Design the lid for the shoulder joint of a small laboratory robot. It keeps fingers and dust away from a turning nut and two cables, and is taken off for service.

Datum: joint axis, on the housing's upper rim.
- The rim follows a 52 mm radius in front, then runs straight back at x = ±52 to y = 67.5. It is 8 mm wide.
- M3 threads in the rim: (±48, 59.5) and (±33.9, −33.9).
- Inside, a cable clamp with its screw stands 2.7 mm above the rim. The nut stays 11 mm below it.
- A fixed bar passes 2 mm behind the housing's rear face, so nothing may stand out there.

Somebody will lean on it: take 100 N spread over the top. It is wiped with mild cleaner. 100 a year.

Because a clamp rises above the rim, a flat sheet won't lie down; the lid needs depth. I mill it from 6061, 10 mm high, and hollow it from below by 7 mm. That leaves 4.3 mm over the clamp's screw and a 3 mm top. For 100 N spread over a clamped disc of that thickness, 0.75 × 100 / (π × 3²) gives about 3 MPa.

The outline is the housing's own, so it stays clear of the bar behind. The skirt is 8 mm wide like the rim, and carries four countersunk M3 screws at full height, so tightening them doesn't bend the top.

Those heads are 6.7 mm wide in an 8 mm skirt. They leave 0.64 mm to the outside, so the top edge is broken by only 0.5 mm; a bigger chamfer would run into them. The underside is milled first, then the piece is turned over for edge and countersinks.

The part in OpenSCAD (millimetres):

```openscad
// Housing cap.

$fn = 192;

eps = 0.01;

M3_CLEAR = 3.4;
M3_HEAD = 2.24 * 3;
RISER_Y = -5.5;
SHOULDER_AHEAD = 75;
SHOULDER_R = 52;
HOUSING_CAP_T = 10;
HOUSING_WALL = 8;
HOUSING_BACK = SHOULDER_AHEAD + RISER_Y - 2;
HOUSING_CAP_SCREWS = [
    for (x = [-48, 48]) [x, HOUSING_BACK - 8],
    for (a = [225, 315]) 48 * [cos(a), sin(a)]
];
TOP_CHAMFER = 0.5;

// A countersunk through hole, its head at z = 0.
module countersink(d, head, depth) {
    sink = (head - d) / 2;
    translate([0, 0, -depth - eps])
        cylinder(d = d, h = depth + 2 * eps);
    translate([0, 0, -sink])
        cylinder(r1 = d / 2, r2 = head / 2 + eps, h = sink + eps);
}

module housing_outline(inset = 0, corner = 4) {
    r = SHOULDER_R - inset;
    back = HOUSING_BACK - inset;
    hull() {
        circle(r);
        for (x = [-1, 1])
            translate([x * (r - corner), back - corner])
                circle(corner);
    }
}

difference() {
    // Plate with its top edge chamfered
    hull() {
        linear_extrude(HOUSING_CAP_T - TOP_CHAMFER)
            housing_outline();
        linear_extrude(HOUSING_CAP_T)
            housing_outline(TOP_CHAMFER, 4 - TOP_CHAMFER);
    }

    // Hollow inside the wall
    translate([0, 0, -eps])
        linear_extrude(HOUSING_CAP_T - 3 + eps)
            housing_outline(HOUSING_WALL, 6);

    for (p = HOUSING_CAP_SCREWS)
        translate([p[0], p[1], HOUSING_CAP_T])
            countersink(M3_CLEAR, M3_HEAD, HOUSING_CAP_T);
}
```
